The two jaws of a pair of ring pliers lie in neighbouring 4 mm layers, so their tips would miss each other; this piece, 40,000 a year, fills the second layer beside a jaw's nose and shares its 750 N tip load. With x forward from the tool's centre and y = 0 where the tips meet, it must match the jaw's tip, which meets its opposite from x = 87 to 93.5 and is 3.2 mm high at the end and 3.6 at x = 84.5, and it is placed by two 2 × 4 mm dowels at (57, 4.5) and (72, 3.5).

The jaw's ring seats carry on across it: a notch with its floor at y = 2.6 at the end, falling 2° rearward, 3 mm long and reaching 1.5 mm from the seam, with 1.25 mm flanks; and at x = 87 a groove of 1.25 mm radius, 0.4 mm deep, with a hollow 0.7 mm deep at the seam. A lever's eye behind it reaches x = 51.

The pad has to act as one piece with the jaw, so it is C45 plate, 4 mm thick, copper-brazed over its whole face. Brazing comes before hardening, because its heat would soften a hard jaw.

Two blind holes, 2.05 mm across and 2.2 mm deep, take half of each dowel. They hold the pad in place in the furnace and keep its rear end, at x = 51.5, about 0.5 mm clear of the lever's eye.

The finished tip is narrower than the plate is thick, so I blank it wide. Tip, notch and groove are then milled through jaw and pad together, which makes the ring seats line up across the seam. The meeting face is ground with the jaw's after hardening.

Behind the tip the pad widens to about 9 mm, which gives the braze a long lap. A 1.5 mm bevel runs along the rear end and inner edge of the exposed face and dies out where the tips' meeting face begins.

The part in CadQuery (millimetres):

```python
"""Nose pad. Lies under the jaw's inner face and fills the other layer, so that the tips push in one line."""

import math

import cadquery as cq

PLATE = 4  # handles, jaws and nose pads
TIP_X, TIP_W, TIP_R = 93.5, 3.2, 0.5
LAND_X = 87  # the tips meet from here on
NECK, NECK_R, SHOULDER = (84.5, 3.6), 8, (75, 7)
LAND = [(LAND_X, 0, 0), (TIP_X, 0, TIP_R)]
TIP = [(TIP_X, TIP_W, 0), (*NECK, NECK_R)]
PAD_X, PAD_Y, PAD_R = 51.5, 0.6, 1
PAD_SHOULDER = tuple(a + 0.45 * (b - a) for a, b in zip(SHOULDER, NECK))  # part way down the jaw's ramp
PAD = [(*PAD_SHOULDER, 0), (63, 7.3, 80), (PAD_X, 10, PAD_R), (PAD_X, PAD_Y, PAD_R)]
BEVEL, BEVEL_END, BEVEL_R = 1.5, 84, 2  # along the pad's rear end and inner edge, running out at the land
BEVEL_CUT = BEVEL + 0.2  # runs on past the pad's edge
BEVEL_RIM = [(PAD_X + BEVEL, 12), (PAD_X + BEVEL, PAD_Y + BEVEL), (BEVEL_END, BEVEL), (2 * LAND_X - BEVEL_END, -BEVEL)]
DOWELS = [(57, 4.5), (72, 3.5)]  # place the pad on the jaw for brazing
DOWEL_HOLE = 2.05
DOWEL_DEPTH = 2.2
NOTCH_L, NOTCH_W, NOTCH_DEPTH = 3, 3, 0.6  # flat floor in the tip's outer face, open to the end for a ring that lies against a gear
NOTCH_RAKE = 2  # the floor falls away from the end, so that the ring's tension draws it onto the tip
NOTCH = (TIP_X, TIP_W - NOTCH_DEPTH)
GROOVE_X = 87  # across the tip's outer face, behind the notch, for a ring that stands free
GROOVE_R, GROOVE_DEPTH, HOLLOW_DEPTH = 1.25, 0.4, 0.7  # a hollow in the groove centres a pointed ring end
TIP_SLOPE = (NECK[1] - TIP_W) / (TIP_X - NECK[0])
GROOVE, HOLLOW = ((GROOVE_X, TIP_W + TIP_SLOPE * (TIP_X - GROOVE_X) - depth) for depth in (GROOVE_DEPTH, HOLLOW_DEPTH))


def plate(corners):
    """A plate below the XY plane from its corners (x, y, radius)."""
    body = cq.Workplane("XY").polyline([c[:2] for c in corners]).close().extrude(-PLATE)
    for x, y, radius in corners:
        if radius:
            body = body.edges(cq.selectors.NearestToPointSelector((x, y, -PLATE / 2))).fillet(radius)
    return body


def bevel_path():
    """The bevel's rim on the plate's lower face, rounded where it turns out to the land."""
    start, rear, turn, end = (cq.Vector(*p) for p in BEVEL_RIM)
    back, ahead = (rear - turn).normalized(), (end - turn).normalized()
    run = BEVEL_R * math.tan((math.pi - back.getAngle(ahead)) / 2)
    arc_start, arc_end = turn + back * run, turn + ahead * run
    return (
        cq.Workplane("XY", origin=(0, 0, -PLATE))
        .moveTo(start.x, start.y)
        .lineTo(rear.x, rear.y)
        .lineTo(arc_start.x, arc_start.y)
        .tangentArcPoint((arc_end.x, arc_end.y), relative=False)
        .lineTo(end.x, end.y)
    )


def nose_cuts():
    """What jaw and nose pad share, about their seam on z = 0: notch, groove, hollow and dowel holes."""
    notch = (
        cq.Workplane("XY", origin=(*NOTCH, 0))
        .transformed(rotate=(0, 0, NOTCH_RAKE))
        .box(2 * (NOTCH_L + GROOVE_R), TIP_W, NOTCH_W + 2 * GROOVE_R, centered=(True, False, True))
        .edges()
        .fillet(GROOVE_R)
    )
    groove = (
        cq.Workplane("XY", origin=(GROOVE[0], GROOVE[1] + GROOVE_R, 0))
        .circle(GROOVE_R)
        .extrude(1.5 * PLATE, both=True)
    )
    hollow = cq.Workplane("XY", origin=(HOLLOW[0], HOLLOW[1] + GROOVE_R, 0)).sphere(GROOVE_R)
    dowels = cq.Workplane("XY").pushPoints(DOWELS).circle(DOWEL_HOLE / 2).extrude(DOWEL_DEPTH, both=True)
    return notch.union(groove).union(hollow).union(dowels)


bevel = (
    cq.Workplane("XZ", origin=(*BEVEL_RIM[0], -PLATE))
    .polyline([(0, 0), (-BEVEL_CUT, BEVEL_CUT), (-BEVEL_CUT, 0)])
    .close()
    .sweep(bevel_path(), transition="right")
)

result = plate(LAND + TIP + PAD).cut(bevel).cut(nose_cuts())
```
